The rear wheel of a toy's track guides the links round and turns freely on a fixed axle.

- The track has a pitch of 12.31 mm and wraps 18 links to a full turn. Each link has a round bar of 2.5 mm radius on its inner side, and its cheeks are 12 mm apart.
- The tread stands 4.4 mm outside the pitch line; nothing of the wheel may touch the floor.
- Measured from the track's middle, the acetal axle has a shoulder 11.7 mm inboard and a snap barb 5.7 mm outboard. Its journal is 7.05 mm at the shoulder and 6.75 at the barb. The shoulder is 9 mm across, and the barb 7.65.
- The wheel takes 33 N across the axle and turns at about 60 rpm, dry.
- It must go on and come off by hand, and its outer face is in view.
- Forty thousand a year.

Eighteen teeth at this pitch put the links' pins on a 35.4 mm radius. The seats between the teeth have a radius of 2.75 mm, 0.25 more than the bars, so a dirty or loose track still drops in. The tips end at 38.6 mm, 1.2 mm inside the tread. At 11 mm wide, the wheel has 0.5 mm to each cheek.

It is an ABS moulding, closed on the outer face and cored from behind to a 1.5 mm rim and web, which keeps sink marks off the face in view. Six 9 mm holes pass through it. The hub is 10 mm across, which makes its wall 1.6 mm where it meets the web. At 11.5 mm across, that wall would be 2.3 mm, and could leave a sunken ring round the bore. The hub's inboard end, 9.9 mm across, still covers the axle's 9 mm shoulder.

The hub reaches 6 mm further inboard, so the bearing is 17 mm long. That steadies the wheel. The mean pressure is 33 / (7 x 17) = 0.28 MPa. The load acts at the track's middle, 3 mm outboard of the bearing's, so the outer end sees 0.28 x (1 + 6 x 3 / 17) = 0.57 MPa, which is still low at a rubbing speed of 22 mm/s. The bore tapers from 7.3 to 7.0 mm along with the journal. Its narrow end is outside, where the axle's barb holds the hub.

The model, in build123d:

```python
"""Idler. z runs outboard along the axle from the rim's inboard edge; the track's middle is at z = 5.5."""

from math import acos, cos, degrees, pi, radians, sin, tan
from build123d import *

PITCH = 16.0  # large-format brick standard: stud pitch
WALL = 1.5
DRAFT = 0.5  # degrees
EDGE = 0.3
ROOT, RIB_ROOT, POCKET_CORNER = WALL / 2, 0.5, 1.0  # radii inside: between wall and floor, at the foot of tubes and posts, and between two walls
LEAD_IN = 0.5
PEG_D = 7.0
WHEELBASE, SPROCKET_TEETH, LINKS = 5 * PITCH, 18, 31
LINK_PITCH = 2 * WHEELBASE / (LINKS - SPROCKET_TEETH)
PITCH_R = LINK_PITCH / 2 / sin(pi / SPROCKET_TEETH)
WHEEL_W, WHEEL_TIP_R, SEAT_R = 11.0, 38.6, 2.75
WHEEL_WEB = WHEEL_W - WALL  # the back of a wheel's outer face
WHEEL_HOLES, WHEEL_HOLE_D, WHEEL_HOLE_R = 6, 9.0, 17.0
HUB_D, HUB_OUT = 10.0, 6.0  # a hub wall about as thick as the web leaves no sunken ring round the bore
HUB_L = WHEEL_W + HUB_OUT


def polar(r, angle):
    return r * cos(radians(angle)), r * sin(radians(angle))


def turned(points, angle):
    c, s = polar(1, angle)
    return [(x * c - y * s, x * s + y * c) for x, y in points]


def lean(height, draft=DRAFT):
    return abs(height) * tan(radians(draft))


def place(shape, at, mode=Mode.ADD):
    with Locations(*at):
        add(shape, mode=mode)


def polygon(points, plane=Plane.XY):
    """A point's third number rounds that corner."""
    with BuildSketch(plane) as sketch:
        with BuildLine():
            Polyline(*(point[:2] for point in points), close=True)
        make_face()
        for x, y, radius in (point for point in points if len(point) == 3):
            fillet(sketch.vertices().sort_by_distance((x, y))[0], radius)
    return sketch.sketch


def arcs(points, z):
    """A closed outline of arcs; points run start, middle, start, middle, and a middle of None gives a line."""
    with BuildSketch(Plane.XY.offset(z)) as sketch:
        with BuildLine():
            for a, b, c in zip(points[::2], points[1::2], points[2::2] + points[:1]):
                ThreePointArc(a, b, c) if b else Line(a, c)
        make_face()
    return sketch.sketch


def drafted(sketch, height, angle=DRAFT):
    """A level sketch extruded up or down, its sides leaning in by the angle."""
    solid = extrude(sketch, abs(height), dir=(0, 0, height), mode=Mode.PRIVATE).solid()
    sides = [face for face in solid.faces() if abs(face.normal_at().Z) < 0.5]
    return solid.draft(sides, Plane((0, 0, sketch.face().center().Z), z_dir=(0, 0, height)), angle) if angle else solid


def rounded(sketch, height, angle=DRAFT, root=ROOT):
    """A drafted solid whose far edges are rounded: as a pocket, it leaves that radius round its floor."""
    solid = drafted(sketch, height, angle)
    return solid.fillet(root, solid.edges().group_by(Axis.Z)[-1 if height > 0 else 0]) if root else solid


def round_feet(z, radius=RIB_ROOT):
    """Rounds the circles in which the last feature stands on the level face at z."""
    fillet(edges(Select.LAST).filter_by(GeomType.CIRCLE).filter_by_position(Axis.Z, z - 0.01, z + 0.01), radius)


def turning(profile, at=((0, 0),), mode=Mode.ADD):
    """A profile of (radius, z), revolved about z."""
    place(revolve(polygon(profile, Plane.XZ), Axis.Z, mode=Mode.PRIVATE), at, mode)


def post(d, z0, z1, at=((0, 0),), draft=DRAFT, mode=Mode.ADD):
    """Round bosses or holes that narrow from z0 toward z1."""
    turning([(0, z0), (d / 2, z0), (d / 2 - lean(z1 - z0, draft), z1), (0, z1)], at, mode)


def bore(d, z0, z1, at=((0, 0),), mouth=EDGE, draft=0, mode=Mode.SUBTRACT):
    """A hole with a lead-in at z0."""
    turning([(0, z0), (d / 2 + mouth, z0), (d / 2, z0 + (mouth if z1 > z0 else -mouth)), (d / 2 - lean(z1 - z0, draft), z1), (0, z1)], at, mode)


def sprocket_outline(inset):
    """Round seats for the links' bars, flanks struck from the next seat, and a flat tip."""
    half, seat, tip = 180 / SPROCKET_TEETH, SEAT_R + inset, WHEEL_TIP_R - inset
    flank, here, after = LINK_PITCH - seat, Vector(PITCH_R, 0), Vector(polar(PITCH_R, 2 * half))
    foot = here + (after - here).normalized() * seat
    corner = Vector(polar(tip, 2 * half - degrees(acos((PITCH_R**2 + tip**2 - flank**2) / (2 * PITCH_R * tip)))))
    middle = after + (foot + corner - 2 * after).normalized() * flank
    rising = [(p.X, p.Y) for p in (foot, middle, corner)]
    falling = [(x, -y) for x, y in reversed(rising)]
    tooth = [*falling, (PITCH_R - seat, 0), *rising, polar(tip, half)]
    return arcs([p for k in range(SPROCKET_TEETH) for p in turned(tooth, 2 * half * k)], 0)


def toothed_cup(body, hollow):
    """A wheel that is closed on its outer face and cored out from behind, with a hub."""
    with BuildPart() as wheel:
        add(body)
        add(hollow, mode=Mode.SUBTRACT)
        post(HUB_D, 0, WHEEL_WEB, draft=-DRAFT)
        round_feet(WHEEL_WEB)
    return wheel.part


def bearing_bore(length):
    """Narrowest at the wheel's outer face, where the axle's barb holds it."""
    bore(PEG_D + 2 * lean(length), WHEEL_W - length, WHEEL_W, mouth=LEAD_IN, draft=DRAFT)


def chain_wheel():
    holes = [polar(WHEEL_HOLE_R, 360 / WHEEL_HOLES * k) for k in range(WHEEL_HOLES)]
    with BuildSketch() as hollow:
        add(sprocket_outline(WALL))
        fillet(hollow.vertices().group_by(SortBy.DISTANCE)[-1], POCKET_CORNER)
    with BuildPart() as wheel:
        add(toothed_cup(drafted(sprocket_outline(0), WHEEL_W), rounded(hollow.sketch, WHEEL_WEB)))
        post(HUB_D, 0, -HUB_OUT)
        post(WHEEL_HOLE_D + 2 * 1.2, 0, WHEEL_WEB, holes, draft=-DRAFT)
        round_feet(WHEEL_WEB)
        post(WHEEL_HOLE_D, 0, WHEEL_W, holes, mode=Mode.SUBTRACT)
    return wheel.part


with BuildPart() as idler:
    add(chain_wheel())
    bearing_bore(HUB_L)

result = idler.part
```
